- A mower's deck can ride upward on its hangers when it hits a hump. With the deck fully raised, something must end that movement at the rear before the deck strikes the gearboxes.
- Datum: the top of the deck, 3 mm steel sheet.
- A cross tube, 30 mm wide with a 2 mm wall, passes 28 mm above it.
- The gearboxes' lowest corners are 12.5 mm above it, 162 mm ahead of the tube.
- In front, the deck meets another tube after rising 14 mm, 870 mm ahead of the first.
- The deck shifts a few millimetres forward in the first 40 mm of lowering; further down it can no longer reach the tube.
- Load: up to 1.9 kN, as a knock.
- Two per machine, 600 a year, outdoors.

The gap at the tube is 28 mm, but the gearboxes allow only 12.5 mm. A block 20 mm high on the deck leaves 8 mm of rise. With the front up by its full 14 mm, the deck then rises 8 + 6 x 162 / 870 = 9.1 mm under the gearboxes, so about 3 mm is left.

The simplest block is a slice of round bar, sawn from S235 and tumbled to take off the burrs. It has no right way round, so it cannot be welded on wrongly. At 36 mm diameter it is wider than the tube and still meets it squarely when the deck has shifted. It also spreads the knock over about 1000 mm² of the thin deck, under 2 MPa. It is coated together with the deck.

The model, in build123d:

```python
"""Deck stop. Welded on the deck, under the second cross tube"""

from build123d import *

TUBE_W = 40  # the tubes stand on edge, 30 wide and so much high
CROSS_TUBES = [(-478, 296), (392, 310), (585, 355)]  # each tube's middle (y, z), the front one first; z is the height over the ground
DECK_Z = 262
DECK_STOP_D, DECK_STOP_GAP = 36, 8  # near the top the float ends on the cross tubes: in front the deck meets one, behind its two stops do
DECK_STOP_H = CROSS_TUBES[1][1] - TUBE_W / 2 - DECK_STOP_GAP - DECK_Z
UP = (Align.CENTER, Align.CENTER, Align.MIN)
d = DECK_STOP_D
length = DECK_STOP_H

with BuildPart() as pin:
    Cylinder(d / 2, length, align=UP)

result = pin.part
```
